A satellite antenna rides at a chamfered corner of a vehicle's moving deck. This part carries its mast.

- The chamfer is an upright face of 4 mm mild steel, 97 mm wide. It reaches from 8 to 88 mm below the deck's top, which is the datum; above it the edge of the deck's plate lies flush.
- A 19 mm cable hole sits in the middle of that face, 36 mm below the datum. It takes a rubber grommet that must grip both layers.
- The mast is 68 mm tall, with a foot 50 in diameter and an M6 thread in its underside. The antenna on top is 88 across; together they weigh 0.2 kg.
- The antenna's base must be no lower than the deck's top, and the bracket must not rise above it.
- A whip antenna, 5 mm thick beside the bracket, stands on the vehicle's body. With the deck down it is 62 mm out from the chamfer's face and 29 mm left of its middle, seen from outside, and its tip is 8 mm below the datum. The deck rises 150 mm and may shift 2 mm sideways on its guides; the bracket must pass the whip without touching it.
- Withstand a 200 N knock 80 mm above the mast's foot.
- People walk past: no sharp corners.
- Outdoors, 60 a year.

An angle bent from 4 mm S235 is enough: an upright leg welded to the deck's face and a level leg for the mast. The seat for the foot lies 66 mm below the deck's top, so the 68 mm mast puts the antenna's base 2 mm above it. The upright leg is 67 high and ends 3 mm below the top.

The mast stands 35 mm out from the face. Its foot then starts 10 mm out, clear of the bend, whose inside radius ends at 8. The knock makes 16 N m, or 86 MPa on the 70 × 4 section at the bend.

The level leg ends almost in a half circle of 34 mm radius, and the upper corners are rounded to 10. A 19 mm hole in the upright leg matches the one in the deck, so one grommet grips both sheets. The bracket is painted with the deck.

The level leg is 62 mm long because of the whip antenna. A leg of 70 mm would pass the whip with a gap of only 1.7 mm, less than the 2 mm that the deck may shift, so it could catch the whip on its way down. At 62 mm the gap is 7.5 mm, of which a full shift leaves 5.5 mm, and the mast's foot, which ends 60 mm out, still lies wholly on the leg.

CAD program (CadQuery, mm):

```python
"""Antenna bracket.

y is up, and z points out from the deck's face; y = 0 is the underside of the level leg, 70 below the deck's top.
BRACKET_Z and DECK_EYE_Z are heights over the floor with the deck down, when its top is at 685.
"""

import cadquery as cq

BAND, DECK_EYE_Z, DECK_EYE = 4, 649, 19
BRACKET_WIDTH, BRACKET_Z, BRACKET_HEIGHT, MAST_OUT = 70, 615, 67, 35
BRACKET_REACH = 62  # the level leg carries the mast's whole foot, and clears the whip antenna by 7.5
CLEAR = {3: 3.4, 4: 4.5, 5: 5.5, 6: 6.6, 8: 9, 10: 11, 12: 13.5, 16: 17.5, 20: 22}

half = BRACKET_WIDTH / 2
bracket = (
    cq.Workplane("YZ")
    .polyline([
        (0, BRACKET_REACH), (0, 0), (BRACKET_HEIGHT, 0),
        (BRACKET_HEIGHT, BAND), (BAND, BAND), (BAND, BRACKET_REACH),
    ])
    .close()
    .extrude(half, both=True)
)
bracket = bracket.edges(cq.selectors.NearestToPointSelector((0, BAND, BAND))).fillet(BAND)
bracket = bracket.edges(cq.selectors.NearestToPointSelector((0, 0, 0))).fillet(2 * BAND)
bracket = bracket.edges("|Z").edges(">Y").fillet(10)
bracket = bracket.edges("|Y").edges(">Z").fillet(half - 1)
bracket = bracket.faces("<Z").workplane(origin=(0, DECK_EYE_Z - BRACKET_Z, 0)).hole(DECK_EYE)
bracket = bracket.faces("<Y").workplane(origin=(0, 0, MAST_OUT)).hole(CLEAR[6])

result = bracket
```
